The head of a serving robot holds a touch display. This is its back half, with the neck, and everything in the head except the display is fixed to it.

Positions are (right, up) in mm from the middle of the neck's foot, seen from behind; depth is forward from the back face:
- Front half: meets it at depth 28, on an outline 274 x 186 mm with 48 mm corners, centred at (0, 156). Two hooks hang it on the steel top bracket; two screws at (±43, 48) keep it from sliding down off them.
- Neck: 110 mm wide.
- Steel neck bracket: face at depth 14, M5 screws at (±108, 115) and (±108, 195).
- Steel top bracket: depth 24, screws at 226 up and -82, -40, 2 and 44 right. Cables enter over the top edge, from -93 to 41.
- Circuit board: depth 12, screws 53 x 45 mm apart round (-78, 152).
- Power button, M12, at (89, 99), safe from stray knocks.
- Service slot: 7 mm high, in the right side, 166 up.
- Display and board warm the inside.
- Load: a 55 N shove at the top edge.
- 2,000 a year.

Four fixings at four depths on a visible shell call for injection moulding. PC-ABS is tougher than plain ABS, which suits a head that gets pushed. The wall is 2.5 mm.

The shove acts 94 mm above the middle of the neck bracket's screws: 55 N x 94 mm = 5.2 N m. Over their 80 mm spacing that is 32 N a screw, plus 14 N direct. Those four bosses are 12 mm across and take melted-in M5 inserts, because plastic threads would wear when the head is removed. Their holes are 6.4 mm at the mouth, as common M5 inserts need. At 6.0 mm they would be 0.4 mm too tight, and the insert would push up molten plastic and could split the boss. The other bosses are slimmer and take tapping screws. All rise straight from the back to their own depth, with a slight taper for the mould.

The sides bevel inwards by 9 mm towards the back. Five vents in each bevel let warm air out. The power button sits in a dish 4 mm deep, so a passing hand misses it. The top edge is notched for the cables. A small notch in the side lets a tool prise the halves apart, once the front one has slid 5 mm down off its hooks. It runs right to the seam at depth 28 and is 1 mm deep there, which bares the front half's edge. A lip of even 1 mm left at the seam would keep the tool off it.

CAD program (build123d, mm):

```python
"""Head rear shell."""

import math
from functools import cache
from build123d import *

SIDES = (-1, 1)
LOW = (Align.CENTER, Align.CENTER, Align.MIN)
X, Y, Z = Vector(1, 0, 0), Vector(0, 1, 0), Vector(0, 0, 1)
THIN_WALL = 2.5
DRAFT, PIN_DRAFT = math.tan(math.radians(1)), math.tan(math.radians(0.6))


def corners(x, y):
    return [(i * x, j * y) for i in SIDES for j in SIDES]


NECK_W = 110
HEAD_W = 274
HEAD_H = 186
HEAD_R = 48
HEAD_MID = 156
HEAD_SEAM = 28
HEAD_BEVEL = 9
VENT_Z, VENT_PITCH, VENT_H, VENTS, SLOT_Z, SLOT_H = 184, 6.5, 3, 5, 166, 7
PRY_Z, PRY_NOTCH = 130, (7, 12, 1)
BUTTON_AT, BUTTON_DISH, BUTTON_DEEP = (89, 99), 26, 4
HEAD_SCREW_X, HEAD_SCREW_Z = 43, 48  # under the chin: without these two the front shell slides down off its hooks, with the display in it
HOOK_Z = 220
NECK_PLATE_Y = 14
NECK_BOLT = (108, 40)
NECK_BOLT_Z = 155
HEAD_BOARD, HEAD_BOARD_AT = (62, 54, 1.6), (-78, 12, 152)
FISHEYE_X = 22
CREST_BRACKET_X, CREST_BRACKET_Y, CREST_BOLTS = (-92, 6), 24, [(x, HOOK_Z + 6) for x in (-82, -40, 2, 44)]
BOARD_EDGE = 4.5
HEAD_SCREWS = [(s * HEAD_SCREW_X, HEAD_SCREW_Z) for s in SIDES]
NECK_BOLTS = [(x, NECK_BOLT_Z + z) for x, z in corners(*NECK_BOLT)]
HEAD_BOARD_SCREWS = [(HEAD_BOARD_AT[0] + x, HEAD_BOARD_AT[2] + z) for x, z in corners(HEAD_BOARD[0] / 2 - BOARD_EDGE, HEAD_BOARD[1] / 2 - BOARD_EDGE)]


def facing(at, way, x=None):
    """The place at a point whose z looks along way."""
    return Location(Plane(at, x_dir=x, z_dir=way))


def across(y):
    """The sketch plane (x, z) at y; its normal is -y."""
    return Plane.XZ.offset(-y)


def peg(at, way, d, length, draft=DRAFT):
    """A drafted round boss or core pin, d across at its small end, which lies at the point."""
    return Solid.make_cone(d / 2, d / 2 + length * draft, length, Plane(at, z_dir=way))


def pillow(edge, x, low, high):
    """A slab with round corners: its edge, a face in (radius, y), runs round the corner centres at +-x and at z = low and high."""
    depth = edge.bounding_box()
    with BuildPart() as slab:
        with Locations((0, depth.center().Y, (low + high) / 2)):
            Box(2 * x, depth.size.Y, high - low)
        for turn, start, way in ((0, (x, 0, low), Z * (high - low)), (-90, (x, 0, high), -X * 2 * x), (180, (-x, 0, high), Z * (low - high)), (90, (-x, 0, low), X * 2 * x)):
            side = Pos(start) * Rot(0, turn, 0) * edge
            add([Solid.extrude(side, way), Solid.revolve(side, 90, Axis(start, Y))])
    return slab.part


def head_slab(near, far, radius):
    """Part of the head between two (inset, y) stations, with its edge rounded at the far one."""
    with BuildSketch() as edge:
        Polygon((0, near[1]), (HEAD_R - near[0], near[1]), (HEAD_R - far[0], far[1]), (0, far[1]), align=None)
        fillet(edge.vertices().sort_by_distance((HEAD_R - far[0], far[1]))[0], radius)
    return pillow(edge.face(), HEAD_W / 2 - HEAD_R, HEAD_MID - HEAD_H / 2 + HEAD_R, HEAD_MID + HEAD_H / 2 - HEAD_R)


@cache
def back_body(inset=0):
    """The bevelled back of the head, with the neck."""
    slope = HEAD_BEVEL / HEAD_SEAM
    side, half = inset * math.hypot(1, slope), NECK_W / 2 - inset
    with BuildPart() as body:
        add(head_slab((side, HEAD_SEAM), (side + HEAD_BEVEL - inset * slope, inset), 3.5 - inset))
        with BuildSketch(Plane.XY.offset(-inset)) as neck:
            Polygon((-half + 0.7, inset), (half - 0.7, inset), (half, HEAD_SEAM), (-half, HEAD_SEAM), align=None)
            fillet(neck.vertices().group_by(Axis.Y)[0], 3.2 - inset)
        extrude(amount=HEAD_MID)
    return body.part


@cache
def back_slots():
    """Vents in both bevels, and the service slot on the right."""
    with BuildPart() as slots:
        with BuildSketch(across(HEAD_SEAM - 2)):
            x = HEAD_W / 2 - HEAD_BEVEL / 2 - 1.2
            with Locations(*[(s * x, VENT_Z + k * VENT_PITCH) for s in SIDES for k in range(VENTS)]):
                Rectangle(4.4, VENT_H - 0.6)
            with Locations((x, SLOT_Z)):
                Rectangle(4.4, SLOT_H - 0.6)
        extrude(amount=HEAD_SEAM, taper=-1)
    return slots.part


@cache
def crest_window(way):
    """The cables' way in over the top edge: a notch in this half (way = -1) or in the front one (way = 1)."""
    with BuildPart() as window:
        with BuildSketch(across(HEAD_SEAM - way)):
            with Locations((CREST_BRACKET_X[0] - 1, HEAD_MID + HEAD_H / 2)):
                Rectangle(FISHEYE_X + 20 - CREST_BRACKET_X[0], 26, align=(Align.MIN, Align.CENTER))
        extrude(amount=-14 if way > 0 else 20, taper=1)
    return window.part


x, z = BUTTON_AT
with BuildPart() as shell:
    add(back_body())
    add(back_body(THIN_WALL), mode=Mode.SUBTRACT)
    with Locations(facing((x, 0, z), Y)):  # the power button's dish
        Cone(BUTTON_DISH / 2 + 3, BUTTON_DISH / 2 - 2, BUTTON_DEEP + 2, align=LOW)
        Cone(BUTTON_DISH / 2, BUTTON_DISH / 2 - 4, BUTTON_DEEP, align=LOW, mode=Mode.SUBTRACT)
        Cylinder(12.2 / 2, 20, mode=Mode.SUBTRACT)
    for spots, top, outside, hole in ((HEAD_SCREWS, HEAD_SEAM, 7, 2.4), (NECK_BOLTS, NECK_PLATE_Y, 12, 6.16), (HEAD_BOARD_SCREWS, HEAD_BOARD_AT[1], 5.8, 2.2),  # the neck bolts' holes widen to 6.4 at the mouth, for M5 inserts
                                      (CREST_BOLTS, CREST_BRACKET_Y, 7, 2.4)):
        add([peg((x, top, z), -Y, outside, top - THIN_WALL, PIN_DRAFT) for x, z in spots])
        add([peg((x, THIN_WALL, z), Y, hole, top - THIN_WALL, PIN_DRAFT) for x, z in spots], mode=Mode.SUBTRACT)
    add([back_slots(), crest_window(-1)], mode=Mode.SUBTRACT)
    wide, high, deep = PRY_NOTCH
    with BuildSketch(across(HEAD_SEAM)):  # a notch to prise the shells apart; it is open at the seam, so that a tool reaches the front one
        with Locations((HEAD_W / 2 - deep, PRY_Z)):
            Rectangle(wide, high, align=(Align.MIN, Align.CENTER))
    extrude(amount=wide + 1, taper=-10, mode=Mode.SUBTRACT)

result = shell.part
```
